When a clockwork toy has run down, its ribbon spring opens out and would foul the gears beside it. This fixed housing contains it. Origin: arbor axis on the inner face of the motor plate; z away from the plate.

- The ribbon is 7.5 mm wide, from z 0.05 to 7.55. Run down, it opens to a radius of 10.22 mm.
- Its outer end leaves along a tangent to a rivet outside. It crosses radii 10.2 to 10.5 between 2° and 16° from the −x direction, toward +y, and runs on toward −y.
- An arbor 5 mm thick turns through the middle.
- The plate is 0.5 mm thick, with slots for fixing at y ±10.33, 2.5 mm long in x and 0.55 mm wide.
- A gear turns at z 9.2.
- The rivet takes the winding load; the housing only contains the slack spring.
- Lightly oiled, indoors. 20,000 a year.

Only a light, round wall is needed, so this is a cup drawn from 0.25 mm DC01 steel, open toward the plate. At 21 mm across it leaves the run-down ribbon 0.03 mm, so the last coil bears on the wall. At 8.2 mm high it clears the ribbon by 0.4 mm inside and the gear by 1 mm outside.

The hole for the arbor is 5.6 mm, 0.3 mm clear all round, because the cup is no bearing.

The ribbon leaves by a window in the wall, 8 mm wide and 7.75 mm high, open at the rim. So the cup can be set over a spring whose end already sticks out. A strip of wall remains above the window and keeps the cup's top joined up.

Two tabs, 2.2 mm wide, pass through the plate and fold inward. With them the blank is about 1.75 times the cup's diameter, near the limit for one draw.

The model, in FreeCAD:

```python
"""Barrel. Fixed cup that keeps the run-down mainspring out of the train; the ribbon leaves by the window."""

import FreeCAD as App
import Part
from FreeCAD import Vector
from math import pi, sqrt

tin = 0.25
steel = 0.5  # motor plates
fold_r = 0.2  # inside radius of tabs and flaps
tab_w = 3.0
tab_l = 2.2
ear_tab_w = 2.2
key_play = 0.05
barrel_d, barrel_h, barrel_hole, barrel_edge = 21.0, 8.2, 5.6, 0.75
window_w = 8.0
window_h = 7.75
X, Y, Z = Vector(1, 0, 0), Vector(0, 1, 0), Vector(0, 0, 1)
SIDES = (1, -1)


def sheet_edge(at, out, up):
    """A sheet's edge: its middle on the face that it folds toward, the way out of the sheet, and the side it folds to."""
    return App.Placement(at, App.Rotation(out.cross(up), out, up, "ZXY"))


def tab(through, shut, width=tab_w, length=tab_l, r=fold_r, t=tin):
    """A tab that passes a sheet `through` thick: folded down on it when shut, straight as it leaves the die."""
    corner = min(width / 3, length / 2)
    bend = through - r  # where the fold starts
    if shut:
        def point(y, z):
            return Vector(-width / 2, y, z)

        def mid(radius):
            return point(bend + radius / sqrt(2), r - radius / sqrt(2))

        outer = r + t
        profile = Part.Wire([
            Part.makePolygon([point(bend, 0), point(0, 0), point(0, -t), point(bend, -t)]),
            Part.Arc(point(bend, -t), mid(outer), point(bend + outer, r)).toShape(),
            Part.makePolygon([
                point(bend + outer, r),
                point(bend + outer, r + length),
                point(bend + r, r + length),
                point(bend + r, r),
            ]),
            Part.Arc(point(bend + r, r), mid(r), point(bend, 0)).toShape(),
        ])
        sheet = Part.Face(profile).extrude(X * width)
        way, reach = Z, r + length
    else:
        way, reach = Y, bend + pi / 2 * (r + t / 2) + length
        sheet = Part.makeBox(width, reach, t, Vector(-width / 2, 0, -t))
    # the far corners, rounded
    corners = [
        e for e in sheet.Edges
        if abs(e.Length - t) < 1e-6 and abs(e.CenterOfMass.dot(way) - reach) < 1e-6
    ]
    return sheet.makeFillet(corner, corners)


def cup_form(d, height, edge_r, under=0.0, past=0.0):
    """A round cup, rim on z = 0."""
    form = Part.makeCylinder(d / 2 - under, height + past - under, Vector(0, 0, -past))
    top = [e for e in form.Edges if abs(e.CenterOfMass.z - (height - under)) < 1e-6]
    return form.makeFillet(edge_r - under, top)


def cup_edges(d):
    """The edges for two tabs on a cup's rim, at +y and -y."""
    return [sheet_edge(Vector(0, s * (d / 2 - tin - key_play), 0), Z * -1, Y * -s) for s in SIDES]


shut = True

barrel = cup_form(barrel_d, barrel_h, barrel_edge)
barrel = barrel.cut(cup_form(barrel_d, barrel_h, barrel_edge, tin, 1))
barrel = barrel.cut(Part.makeCylinder(barrel_hole / 2, barrel_h + 1))
window = Part.makeBox(3, window_w, window_h, Vector(-barrel_d / 2 - 1.5, -window_w / 2, 0))
barrel = barrel.cut(window)
ears = [tab(steel, shut, ear_tab_w).transformed(edge.toMatrix()) for edge in cup_edges(barrel_d)]
barrel = barrel.multiFuse(ears).removeSplitter()

result = barrel
Part.show(result)
```
